- Carries a 900 W heater under a grill plate and shields the shell below. Two per grill, 120,000 a year.
- Datum: middle of the plate's rear edge, rim top; front −y, up +z. Plate 324 x 226 mm, front arched.
- Heater: 6.5 mm tube, underside z −12.5. Clamps at (0, −40) and (±114, −132), riveted 12 mm inboard. Flange 92 x 36 mm at (0, −85), rivets at x ±24, M4 earth screw between. Tube ends dive through at x ±38, sloping 25 degrees.
- Shell flange: top z −8, edge 2 mm inside the plate's outline; drips must stay out.
- M4 threads in tabs at z −14.5: (±128.5, −65), (±28.5, −192).
- Plate stubs, 4.2 mm: (±138.5, −165), and (±138.5, −48), which swing in.
- Hook rivets (±94, −14.5); 7 mm feeler (75, −184).
- 160 N press, relieved after 0.7 mm of sag; about 250 °C.

At 250 °C beside a glowing sheath a painted or galvanised sheet would not last, so I draw the pan from 0.5 mm 430 stainless steel, which stays bright enough to reflect.

The form is a shallow dish. Its flange lies on the shell's at z −8 and laps over it, and its floor is 6.5 mm lower, on the tabs. Walls at 45 degrees and 2.5 mm radii keep the draw easy.

Four seats rise 1.5 mm from the floor, one under each clamp and one under the heater's flange. The tube touches the pan only there. The two 7.5 x 27 mm slots for the sloping ends lie on the flange's seat, so the flange covers them and spilt fat runs past.

The front stubs get 5.5 mm round holes, which locate the plate. The rear ones get slots 9 mm long, since they arrive on an arc. Whether so thin a floor takes the press without a set has to be tried on samples.

CAD program (FreeCAD, mm):

```python
"""Reflector pan."""

from math import cos, radians, sin, tan
import FreeCAD as App
import Part
from FreeCAD import Vector

M4_CLEAR = 4.5
RIVET_HOLE = 3.1
PLATE_W, PLATE_L, PLATE_T, CORNER_R = 324, 226, 6, 20
ARCH_ANGLE, ARCH_R = 11, 340
SHELL_INSET = 5
SHELL_TOP = -8
PAN_T, PAN_INSET, PAN_FLOOR, PAN_R = 0.5, 2.5, -14, 2.5
PAN_TOP = SHELL_TOP + PAN_T
TUBE_D = 6.5
SEAT_Z = -PLATE_T - TUBE_D
RUN_IN = 38
RUN_OUT = 114
RUN_REAR = -40
RUN_END = -97
MOUNT_W, MOUNT_L, MOUNT_Y, MOUNT_RIVET_X = 92, 36, RUN_END + 12, 24  # the heater's welded flange, which covers both slots
TAIL_SLOT_W, TAIL_SLOT_L = 7.5, 27
BRACKET_RIVET = 12
BRACKETS = [
    App.Placement(Vector(0, RUN_REAR, SEAT_Z), App.Rotation(Vector(0, 0, 1), 180)),
    *[App.Placement(Vector(side * RUN_OUT, -132, SEAT_Z), App.Rotation(Vector(0, 0, 1), side * 90)) for side in (-1, 1)],
]
FRAME_X = 138.5
TAB_STEP = 10
SCREW_X = FRAME_X - TAB_STEP
SIDE_TAB_Y, FRONT_TAB_X, FRONT_TAB_Y = -65, 38.5, -192
PAN_SCREWS = [(side * x, y) for side in (-1, 1) for x, y in ((SCREW_X, SIDE_TAB_Y), (FRONT_TAB_X - TAB_STEP, FRONT_TAB_Y))]
REAR_STUBS, FRONT_STUBS = [[(-FRAME_X, y), (FRAME_X, y)] for y in (-48, -165)]
STUB_HOLE = 5.5
STUB_SLOT = 9
HOOK_X = 94
HOOK_RIVET = -14.5
KNOB_X = 75
SENSOR_Y = -184


def rounded_polygon(corners, z):
    """A closed wire at height z around corners given as (x, y, radius)."""
    points = [Vector(x, y, z) for x, y, _ in corners]
    arcs = []
    for i, (_, _, radius) in enumerate(corners):
        p = points[i]
        u = (points[i - 1] - p).normalize()
        v = (points[(i + 1) % len(points)] - p).normalize()
        half = u.getAngle(v) / 2
        run = radius / tan(half)
        middle = p + (u + v).normalize() * (radius / sin(half) - radius)
        arcs.append(Part.Arc(p + u * run, middle, p + v * run))
    edges = []
    for arc, following in zip(arcs, arcs[1:] + arcs[:1]):
        edges.append(arc.toShape())
        edges.append(Part.LineSegment(arc.EndPoint, following.StartPoint).toShape())
    return Part.Wire(edges)


def outline(inset, corner, z, rear=None):
    """The plate's arched outline, moved in by inset."""
    a = radians(ARCH_ANGLE)
    x, back, peak = PLATE_W / 2 - inset, rear or inset, PLATE_L - ARCH_R + (ARCH_R - inset) / cos(a)
    front = x * tan(a) - peak
    return rounded_polygon(
        [(x, -back, corner), (-x, -back, corner), (-x, front, corner), (0, -peak, ARCH_R - inset), (x, front, corner)], z
    )


def rounded_rect(width, length, radius, z):
    """A rectangle with rounded corners."""
    x, y = width / 2, length / 2
    return rounded_polygon([(x, y, radius), (-x, y, radius), (-x, -y, radius), (x, -y, radius)], z)


def pan_form(skin):
    """What lies under the pan's top face, lowered by skin: a flange, a dish and four raised seats for the heater."""
    top = PAN_TOP - skin
    shrink = skin * tan(radians(45 / 2))
    depth = PAN_TOP - PAN_FLOOR  # the wall slopes at 45 degrees, so it also moves in by this much
    dish = Part.makeLoft(
        [
            outline(13 - shrink, CORNER_R + shrink, top, rear=22 - shrink),
            outline(13 - shrink + depth, CORNER_R + shrink - depth, top - depth, rear=22 - shrink + depth),
        ],
        True,
        True,
    )
    floor_edges = [e for e in dish.Edges if e.BoundBox.ZMax < top - 1]
    dish = dish.makeFillet(PAN_R + skin, floor_edges)

    width, length = PLATE_W + 40, PLATE_L + 40
    form = Part.makeBox(width, length, 20, Vector(-width / 2, -PLATE_L / 2 - length / 2, top - 20)).cut(dish)
    rim = App.BoundBox(-PLATE_W / 2, -PLATE_L, top - 1, PLATE_W / 2, 0, top + 1)
    form = form.makeFillet(PAN_R - skin, [e for e in form.Edges if rim.isInside(e.CenterOfMass)])

    shrink = 2 * skin * tan(radians(30 / 2))
    seats = [(b * App.Placement(Vector(0, 7, 0), App.Rotation()), 18, 28) for b in BRACKETS]
    seats.append((App.Placement(Vector(0, MOUNT_Y, SEAT_Z), App.Rotation()), MOUNT_W + 8, MOUNT_L + 7))
    slope = (SEAT_Z - PAN_FLOOR) * tan(radians(60))
    for at, width, length in seats:
        width, length, radius = width - shrink, length - shrink, 6 - shrink / 2
        seat = Part.makeLoft(
            [
                rounded_rect(width, length, radius, PAN_FLOOR - SEAT_Z - skin),
                rounded_rect(width - 2 * slope, length - 2 * slope, radius - slope, -skin),
            ],
            True,
            True,
        )
        seat.Placement = at
        form = form.fuse(seat)
    return form


def pan_holes():
    """Holes in the pan, as (x, y, diameter). One pan serves both halves."""
    rivets = [b.multVec(Vector(0, BRACKET_RIVET, 0)) for b in BRACKETS]
    return [*[(p.x, p.y, RIVET_HOLE) for p in rivets],
            *[(side * x, y, RIVET_HOLE) for side in (-1, 1) for x, y in ((HOOK_X, HOOK_RIVET), (MOUNT_RIVET_X, MOUNT_Y))],
            *[(x, y, M4_CLEAR + 0.5) for x, y in PAN_SCREWS],
            *[(x, y, STUB_HOLE) for x, y in FRONT_STUBS],
            (0, MOUNT_Y, M4_CLEAR), (KNOB_X, SENSOR_Y, 9)]


PAN_SLOTS = [*[(x, y, STUB_HOLE, STUB_SLOT) for x, y in REAR_STUBS], *[(x, MOUNT_Y, TAIL_SLOT_W, TAIL_SLOT_L) for x in (-RUN_IN, RUN_IN)]]

blank = Part.Face(outline(PAN_INSET, CORNER_R + SHELL_INSET - PAN_INSET, 0)).extrude(Vector(0, 0, -20))
for x, y, d in pan_holes():
    blank = blank.cut(Part.makeCylinder(d / 2, 20, Vector(x, y, -20)))
for x, y, width, length in PAN_SLOTS:
    slot = Part.Face(rounded_rect(width, length, width / 2 - 0.5, 0)).extrude(Vector(0, 0, -20))
    slot.translate(Vector(x, y, 0))
    blank = blank.cut(slot)

result = pan_form(0).cut(pan_form(PAN_T)).common(blank)
Part.show(result)
```
